In a thumb joint's worm gear, one piece closes the open end of the worm's chamber, guides the worm there and lets the fitter set its end play to 0.01 mm. Needed: 200 a year, two for each hand.

Positions are along the worm's axis from the worm's middle, the point nearest the wheel's axis.
- The chamber is a 6.5 mm bore in aluminium, which may be opened slightly from 5.4 mm outward.
- The worm's journal is 4.385 mm in diameter and ends at 6.9 mm, with a 0.15 mm chamfer. A thrust washer, 3 × 4.2 × 0.5 mm, lies against it and passes up to 620 N to this piece.
- The motor's shaft, a hexagon 2.47 mm across flats, turns through the middle. The motor's nose starts at 9.1 mm.
- The wheel is 12.4 mm over its teeth, with its axis 8 mm away.
- Greased, 290 rpm, short bursts.

Guiding, thrust and adjustment all fall at the same spot, so I put them in one phosphor bronze screw. It is 4.6 mm long, from 4.4 mm, clear of the wheel's teeth, to 9.0 mm, just short of the motor's nose.

The inner part is a plain 6.485 mm pilot. It centres the gland in the bore, which a thread wouldn't do well enough for a gear. The outer 2.8 mm carries an M7 × 0.5 thread, whose fine pitch makes 0.01 mm a turn of about 7°. Medium thread locker on it keeps the setting.

The hole is reamed to 4.4 mm for 2.5 mm of journal, then goes on at 4.3 mm for the washer. Behind that, 1.6 mm of bronze takes the thrust: 620 N on some 6 mm² under the washer is about 100 MPa.

A 3 mm hexagon through this wall serves twice: the key turns the gland by it, and the motor's shaft, 2.85 mm over its corners, spins freely inside. Turning, threading and reaming in one chucking keep pilot and bearing concentric.

The part in OpenSCAD (millimetres):

```openscad
// Large gland. z runs outward from its inner end, which lies 4.4 mm from the worm's middle.

$fn = 96;

JOURNAL_FIT = 0.015;
// the gland is screwed in until the worm has this play at each end
END_PLAY = 0.005;
WASHER_T = 0.5;
GLAND_PITCH = 0.5;
LEAD_IN = 0.3;
EDGE_BREAK = 0.15;
REAMING_STOCK = 0.1;

bore = 6.5;
journal = 4.4;
worm_end = 6.9;
bush_start = 4.4;
gland_end = 9;
gland_thread = 2.8;
gland_key = 3;

bush_l = worm_end + END_PLAY + WASHER_T - bush_start;
gland_d = bore + GLAND_PITCH;

pilot = (bore - JOURNAL_FIT) / 2;
thread = gland_d / 2;
length = gland_end - bush_start;
run_out = length - gland_thread;
reamed = worm_end - bush_start;

eps = 0.01;

module hexagon(flats) {
    circle(r = flats / sqrt(3), $fn = 6);
}

module body() {
    rotate_extrude()
        polygon([
            [0, 0],
            [pilot - EDGE_BREAK, 0],
            [pilot, EDGE_BREAK],
            [pilot, run_out],
            [thread, run_out + thread - pilot],
            [thread, length - LEAD_IN],
            [thread - LEAD_IN, length],
            [0, length]
        ]);
}

// The room of the journal, with the chamfer at its mouth.
module journal_hole() {
    rotate_extrude()
        polygon([
            [0, -eps],
            [journal / 2 + EDGE_BREAK + eps, -eps],
            [journal / 2, EDGE_BREAK],
            [journal / 2, reamed],
            [(journal - REAMING_STOCK) / 2, reamed],
            [(journal - REAMING_STOCK) / 2, bush_l],
            [0, bush_l]
        ]);
}

difference() {
    body();
    journal_hole();
    translate([0, 0, -eps])
        linear_extrude(length + 2 * eps)
            hexagon(gland_key);
}
```
